- Keeps two sealed ball bearings apart on the turning shaft of a robot's tool flange.
- Shaft: 35 mm, ground. A nut on it clamps both inner rings and this part against a shoulder, with about 20 kN.
- The bearings' facing sides are 40 mm apart. A second spacer of the same length stands between the outer rings.
- The inner rings' shoulders are about 47 mm across. Beyond that begin the seals, which don't turn with the shaft.
- The tool bends the shaft with up to 220 N m, which the two bearings take as a couple.
- Greased and closed in. One for each robot, 20 a year.

This spacer passes the nut's clamp force from one inner ring to the other, so length and square ends matter most.

It is a plain sleeve, 40 mm long. It has to match the outer spacer, or tightening the nut would load the balls sideways. The bore is 35.1 mm, so it slides over the ground seat without marking it.

An outside diameter of 45 mm stays within the rings' shoulders and clear of the seals. The wall's 623 mm² carries 20 kN at 32 MPa, so strength doesn't choose the steel. Free-cutting steel does the job and turns cleanly; bore and one face can be finished in one chucking, which keeps that face square. Small chamfers of 0.4 mm keep burrs away from the rings' faces.

The model, in build123d:

```python
"""Inner spacer."""

import math
from build123d import *

WRIST_NECK_END = -172
YAW_BEARING, YAW_SEAT = (35, 72, 17), -98


def edges_through(points, closed=True):
    """Lines through the points (u, v); a third number rounds that corner, or chamfers it if negative."""
    flat, runs = [Vector(p[0], p[1]) for p in points], []
    for k, p in enumerate(points):
        here, size = flat[k], p[2] if len(p) > 2 else 0
        if not size:
            runs.append((here, None, here))
            continue
        back, ahead = (flat[k - 1] - here).normalized(), (flat[(k + 1) % len(flat)] - here).normalized()
        half = math.radians(back.get_angle(ahead)) / 2
        cut = size / math.tan(half) if size > 0 else -size
        a, b = here + back * cut, here + ahead * cut
        runs.append((a, Edge.make_three_point_arc(a, here + (back + ahead).normalized() * (size / math.sin(half) - size), b) if size > 0 else Edge.make_line(a, b), b))
    edges = []
    for k, (_, corner, end) in enumerate(runs):
        edges += [corner] if corner else []
        start = runs[(k + 1) % len(runs)][0]
        if (closed or k < len(runs) - 1) and (start - end).length > 1e-6:
            edges.append(Edge.make_line(end, start))
    return edges


def outline(points, plane=Plane.XY):
    return plane * Face(Wire(edges_through(points)))


def oblong(u0, u1, v0, v1, r=0):
    return [(u0, v0, r), (u1, v0, r), (u1, v1, r), (u0, v1, r)]


def turned(points, place=Location(), mode=Mode.ADD):
    """A profile (r, z) revolved about the z of place."""
    revolve(place * outline(points, Plane.XZ), axis=Axis.Z.located(place), mode=mode)


YAW_GAP = YAW_SEAT - WRIST_NECK_END - 2 * YAW_BEARING[2]
outside = 45
bore = YAW_BEARING[0] + 0.1
length = YAW_GAP
edge = 0.4

with BuildPart() as p:
    turned(oblong(bore / 2, outside / 2, 0, length, -edge))

result = p.part
```
